A vertical lead screw inside a square tower needs its lower end steadied, and the plate that closes the tower's foot needs something to screw to. One part does both.

The datum is the screw's axis at the tower's lower end: x right, y rear, z up. The screw runs in a 696 bearing (15 mm outside, 5 wide) whose inner ring stands against a shoulder at z 10. The upper bearings take all thrust, so this one must be free to shift endways. The drive is built on a flat bar with its face at x -20, drilled for M3 screws at y -7 and 2, z 5.5. The foot plate's M3 screws come from below at (-14.5, -12.5), (12, -12.5) and (-2, 12.5).

A carriage above comes down to z 15 and lands on a 5 mm rubber bumper at (0, -13.5), with up to 65 N. The tower's walls leave x up to 18.5 and y from -17.8 to 19. 400 a year.

The carriage stops at z 15 on a 5 mm bumper, so the top face lies at z 10, level with the screw's shoulder. That makes a block 10 mm high, 37.5 by 35 mm, which clears the tower's walls as the drive slides in.

The bearing's seat is bored 15 mm wide and 5.5 deep from above. The 5 mm bearing therefore has 0.5 mm of room below its outer ring and can follow the screw as it grows with heat. Below it a 12.5 mm hole goes right through, so only the outer ring could ever touch.

Two M3 threads, 7 mm deep, face the bar. Three more, 6 mm deep, take the foot plate from below, placed outside the bearing's seat. 6061-T6, milled and anodised: the seat's axis has to be parallel to the face toward the bar, and 65 N is little for this section.

CAD program (build123d, mm):

```python
"""Z foot block. The floating bearing's seat, and the foot plate's threads.

The origin is the front left corner of the tower's lower end; the screw's axis stands at x 29, y 31.5.
"""

from build123d import *

ADD, CUT = Mode.ADD, Mode.SUBTRACT
RIGHT = (1, 0, 0)
BACK = (0, 1, 0)
UP = (0, 0, 1)
DOWN = (0, 0, -1)
STANDING = (Align.CENTER, Align.CENTER, Align.MIN)
PITCH = {2.5: 0.45, 3: 0.5, 4: 0.7, 5: 0.8, 6: 1.0, 6.35: 0.907}  # ISO coarse, and 1/4-28 UNF
TAP_DRILL = {2.5: 2.05, 3: 2.5, 4: 3.3, 5: 4.2, 6: 5.0, 6.35: 5.5}
LEAD_IN = 0.3
BEARINGS = {6900: (10, 13.8, 22, 6), 696: (6, 8.9, 15, 5)}  # bore, inner ring, outside, width
TOWER_LEFT_WALL = 3
Z_SPINE_X = (TOWER_LEFT_WALL, 9)
Z_SCREW_X, Z_SCREW_Y, Z_CORE_X, Z_CORE_Y = 29, 31.5, 46.5, (14, 49)
Z_FOOT_H, Z_FOOT_SCREWS, FOOT_PLATE_SCREWS = 10, [(24.5, 5.5), (33.5, 5.5)], [(14.5, 19), (41, 19), (27, 44)]


def axis(at, way, across=None):
    """A place whose +z points along way."""
    return Location(Plane(origin=at, z_dir=way, x_dir=across or (BACK if abs(way[0]) > 0.9 else RIGHT)))


def outline(corners, mode=ADD):
    """A closed outline in the open sketch; a corner's third number is its radius."""
    with BuildSketch() as shape:
        Polygon(*[c[:2] for c in corners], align=None)
        for corner in corners:
            if len(corner) > 2:
                fillet(shape.vertices().sort_by_distance((*corner[:2], 0))[0], corner[2])
    add(shape.sketch, mode=mode)


def rectangle(u, v, r=0):
    return [(a, b, r) if r else (a, b) for a, b in ((u[0], v[0]), (u[1], v[0]), (u[1], v[1]), (u[0], v[1]))]


def prism(plane, corners, length, mode=ADD):
    with BuildSketch(plane) as section:
        outline(corners)
    extrude(section.sketch, length, dir=plane.z_dir, mode=mode)


def holes(points, way, d, depth, sink=0, bore=None):
    """Holes from points along way, with a 90 degree mouth of diameter sink, or a counterbore (diameter, depth)."""
    with Locations(*[axis(p, way) for p in points]):
        Cylinder(d / 2, depth, align=STANDING, mode=CUT)
        if sink:
            Cone(sink / 2, d / 2, (sink - d) / 2, align=STANDING, mode=CUT)
        if bore:
            Cylinder(bore[0] / 2, bore[1], align=STANDING, mode=CUT)


def tapped(points, way, m, depth):
    """Blind threads, drilled two pitches deeper."""
    holes(points, way, TAP_DRILL[m], depth + round(2 * PITCH[m] + 0.1, 1), bore=(m, depth))


def seat(points, way, d, depth):
    """A reamed or bored seat with its lead-in."""
    holes(points, way, d, depth, sink=d + 2 * LEAD_IN)


centre, (outside, width) = (Z_SCREW_X, Z_SCREW_Y, Z_FOOT_H), BEARINGS[696][2:]
with BuildPart() as foot:
    prism(Plane.XY, rectangle((Z_SPINE_X[1], Z_CORE_X), Z_CORE_Y, 1), Z_FOOT_H)
    holes([centre], DOWN, 12.5, Z_FOOT_H)
    seat([centre], DOWN, outside, width + 0.5)  # ISO 15 bearing 696
    tapped([(Z_SPINE_X[1], y, z) for y, z in Z_FOOT_SCREWS], RIGHT, 3, 7)
    tapped([(x, y, 0) for x, y in FOOT_PLATE_SCREWS], UP, 3, 6)

result = foot.part
```
